- A middle gear of a small gearbox: slows 4,260 rpm by 4 and drives the next wheel, again at 4:1.
- Runs free on a 2 mm steel axle, itself turning at 75 rpm. Heights count from the seat under the gear.
- Driven by a nylon pinion, 9 teeth, module 0.5, 20 degrees, shift +0.4, tip 5.8 mm, 11.25 mm away. Full teeth up to height 2.5.
- Drives a glass-filled nylon wheel on that same second axis: 36 teeth, module 0.5, 20 degrees, shift -0.4, tip 18.8 mm, heights 4.05 to 5.35.
- Below, another gear's teeth reach height -0.6.
- Above, the output wheel starts at 5.85, with a 12 mm recess up to 6.55. End play 0.2.
- 25 mN m at stall; greased, indoors.
- Both neighbours slide in along the axle. Yearly need: 300,000.

Both partners are nylon, so acetal is the choice, moulded in one piece with a 36-tooth wheel and a 9-tooth pinion.

The wheel is 2.2 mm thick and meets only full teeth of its driver. The pinion reaches well past the next wheel, whose top is at 5.35, and ends in the output wheel's recess. The whole gear is 6.35 mm high, which leaves the 0.2 mm of end play. Its last 0.3 mm tapers to guide the next wheel into mesh.

Pinion roots are full arcs, with 0.68 mm of material left over the 2.08 mm bore.

A ring 0.7 mm deep is cored out of the underside, between a 6.6 mm hub and a 12 mm rim. It evens out the thickness, and the three gates lie in it. Their stubs then cannot touch the teeth that pass 0.6 mm below.

The model, in CadQuery:

```python
"""First compound gear. Its underside, on the seat, is z = 0; the two LEVEL values count from the case's seam, 1.1 mm above the seat."""

import math
import cadquery as cq


class Teeth:
    def __init__(self, count, module, pressure_angle, shift, tip_d, foot_d):
        self.count, self.module, self.pressure_angle = count, module, pressure_angle
        self.shift, self.tip_d = shift, tip_d
        self.foot_d = foot_d  # at foot_d the flanks run into a full round root


PINION = Teeth(9, 0.5, 20, 0.4, 5.8, 3.95)  # both middle meshes; long tips keep a contact ratio of 1.2 with all play taken up
WHEEL = Teeth(36, 0.5, 20, -0.4, 18.8, 17.05)
BACKLASH = 0.1
TOOTH_LEAD, TOOTH_LEAD_SCALE = 0.3, 0.88  # the pinions' ends taper, so that the wheels slide into mesh
PIN_D = 2
RUNNING_BORE = PIN_D + 0.08
LEAD_IN = 0.3
END_PLAY = 0.2  # between the pinion's end and the floor of the output wheel's recess
FIRST_LEVEL, FIRST_FACE, FIRST_HUB_D = -1.1, 2.2, 6.6
OUTPUT_LEVEL = 4.75
RIM_D, CORING = 12, 0.7  # the thick wheels are cored inside their rims, and their gates lie in the coring


def polar(radius, angle):
    return radius * math.cos(angle), radius * math.sin(angle)


def bore(d, low, high, lead_low):
    """The room of a round hole along z, with a lead-in at its lower mouth."""
    r = d / 2
    return (
        cq.Workplane("XZ")
        .polyline([(0, low), (r + lead_low, low), (r, low + lead_low), (r, high), (0, high)])
        .close()
        .revolve(360, (0, 0, 0), (0, 1, 0))
    )


def base_radius(teeth):
    return teeth.module * teeth.count / 2 * math.cos(math.radians(teeth.pressure_angle))


def flank_angle(teeth, radius):
    """The pressure angle at this radius. Inside the base circle the flank is radial."""
    return math.acos(min(1, base_radius(teeth) / radius))


def half_tooth_angle(teeth, radius):
    """Half the angle that an involute tooth takes up at this radius."""
    alpha, local = math.radians(teeth.pressure_angle), flank_angle(teeth, radius)
    thickness = teeth.module * (math.pi / 2 + 2 * teeth.shift * math.tan(alpha)) - BACKLASH / 2
    return thickness / (teeth.module * teeth.count) + (math.tan(alpha) - alpha) - (math.tan(local) - local)


def root_radius(teeth):
    """The bottom of the arc that joins two flanks at a tangent."""
    foot_r = teeth.foot_d / 2
    gap = math.pi / teeth.count - half_tooth_angle(teeth, foot_r)
    lean = gap + flank_angle(teeth, foot_r)
    return foot_r * (math.cos(gap) - math.sin(gap) * (1 - math.sin(lean)) / math.cos(lean))


def toothed(teeth, gap_at=None):
    """A spur gear's outline. One tooth points along +x, or else a gap points at the angle given."""
    base_r, foot_r, tip_r = base_radius(teeth), teeth.foot_d / 2, teeth.tip_d / 2
    start_r = max(base_r, foot_r)
    radii = [start_r + (tip_r - start_r) * (k / 4) ** 1.5 for k in range(5)]
    flank = [(r, half_tooth_angle(teeth, r)) for r in radii]
    foot, step = flank[0][1], 2 * math.pi / teeth.count
    first = 0 if gap_at is None else math.radians(gap_at) + step / 2
    outline = cq.Workplane("XY").moveTo(*polar(foot_r, first - foot))
    for at in (first + k * step for k in range(teeth.count)):
        rising = [polar(r, at - half) for r, half in flank]
        falling = [polar(r, at + half) for r, half in reversed(flank)]
        if foot_r < base_r:
            outline = outline.lineTo(*rising[0])
        outline = (
            outline.spline(rising[1:], includeCurrent=True)
            .threePointArc(polar(tip_r, at), falling[0])
            .spline(falling[1:], includeCurrent=True)
        )
        if foot_r < base_r:
            outline = outline.lineTo(*polar(foot_r, at + foot))
        outline = outline.threePointArc(polar(root_radius(teeth), at + step / 2), polar(foot_r, at + step - foot))
    return outline.close()


def pinion_on_wheel(teeth, height):
    """A compound gear's pinion, with its free end tapered."""
    outline = toothed(teeth)
    wire = outline.val()
    start = wire.moved(cq.Location((0, 0, height - TOOTH_LEAD)))
    end = wire.scale(TOOTH_LEAD_SCALE).moved(cq.Location((0, 0, height)))
    taper = cq.Solid.makeLoft([start, end], True)
    return outline.extrude(height - TOOTH_LEAD).union(cq.Workplane(obj=taper))


def coring(hub_d):
    """The room that is cored out of a wheel's side, from z = 0 upward, between its rim and a hub."""
    return (
        cq.Workplane("XY")
        .circle(RIM_D / 2)
        .circle(hub_d / 2)
        .extrude(CORING)
        .faces(">Z")
        .edges()
        .fillet(LEAD_IN)
    )


height = OUTPUT_LEVEL + CORING - END_PLAY - FIRST_LEVEL  # the pinion ends in the output wheel's coring
result = (
    toothed(WHEEL, gap_at=0)
    .extrude(FIRST_FACE)
    .union(pinion_on_wheel(PINION, height))
    .cut(bore(RUNNING_BORE, 0, height, LEAD_IN))
    .cut(coring(FIRST_HUB_D))
)
```
